A short gear shaft in a robot's wrist runs in two ball bearings, 15 × 28 × 7 mm, with 17 mm spacers between them. The bevel gear on its inner end is one piece with the shaft and 38.8 mm across. It cannot pass through the bearings, and the housing is open only from the outside. Give us a carrier that lets shaft and bearings be built on the bench and put in as a unit.

From the housing's outer face, going inward: a counterbore 58.4 mm wide and 3 mm deep, then a 40 mm bore, 46 mm deep. Four M4 threads lie in the counterbore's floor on a 50 mm circle. The inner bearing must end 31 mm in. The shaft's 20 mm collar and a 21 mm shim bear on its inner ring from the gear's side. A flat plate, with a 25 mm hole for the shaft to pass through to its outer gear, will close the outer face. The gears load the shaft with about 900 N at each end, in grease. Quantity: 400 a year.

The unit has to enter from outside, so the carrier must be wider than the gear. At 39.96 mm it slides into the 40 mm bore, and the 38.8 mm gear goes in ahead of it through the same bore. The shaft goes into the carrier from its inner end.

It is turned from C45. The bearing bore is 28 mm, which leaves a 6 mm wall to carry the gear loads. At the inner end a lip 2 mm thick stops the outer ring. Its 25 mm hole lets the 20 mm collar and the 21 mm shim reach the inner ring without touching.

Bearings and spacers add up to 31 mm. With the lip the carrier is 33 mm long, so the stack ends flush under the closing plate. A flange, 58 mm wide and 3 mm thick, fills the counterbore. Four 4.5 mm holes let the plate's screws pass through into the housing.

The model, in OpenSCAD:

```openscad
// Cartridge. z = 0 is its inner end, 33 mm in from the housing's outer face; z points outward.

$fn = 96;
eps = 0.01;

SLIP = 0.04;  // a pilot is so much under its bore
LEAD_IN = 0.5;  // chamfer on turned edges
CLEAR = 4.5;  // M4 clearance
FORK_NEAR = -60;

CARTRIDGE_START = 27;
CARTRIDGE_LIP = 2;

CARTRIDGE_SCREW_CIRCLE = 50;
CARTRIDGE_SCREW_COUNT = 4;
CARTRIDGE_L = -FORK_NEAR - CARTRIDGE_START;

PILOT_R = (40 - SLIP) / 2;
FLANGE_R = 58 / 2;
FLANGE_T = 3;
LIP_R = 25 / 2;
BORE_R = 28 / 2;
BORE_EDGE = 0.3;

module section() {
    flange_z = CARTRIDGE_L - FLANGE_T;
    polygon([
        // outside, z rising
        [PILOT_R - LEAD_IN, 0],
        [PILOT_R, LEAD_IN],
        [PILOT_R, flange_z],
        [FLANGE_R - LEAD_IN, flange_z],
        [FLANGE_R, flange_z + LEAD_IN],
        [FLANGE_R, CARTRIDGE_L - LEAD_IN],
        [FLANGE_R - LEAD_IN, CARTRIDGE_L],
        // bore, z falling
        [BORE_R + BORE_EDGE, CARTRIDGE_L],
        [BORE_R, CARTRIDGE_L - BORE_EDGE],
        [BORE_R, CARTRIDGE_LIP],
        [LIP_R + BORE_EDGE, CARTRIDGE_LIP],
        [LIP_R, CARTRIDGE_LIP - BORE_EDGE],
        [LIP_R, BORE_EDGE],
        [LIP_R + BORE_EDGE, 0]
    ]);
}

module screw_holes() {
    for (k = [0 : CARTRIDGE_SCREW_COUNT - 1])
        rotate([0, 0, (k + 0.5) * 360 / CARTRIDGE_SCREW_COUNT])
            translate([CARTRIDGE_SCREW_CIRCLE / 2, 0, CARTRIDGE_L - 4])
                cylinder(d = CLEAR, h = 4 + eps);
}

difference() {
    rotate_extrude() section();
    screw_holes();
}
```
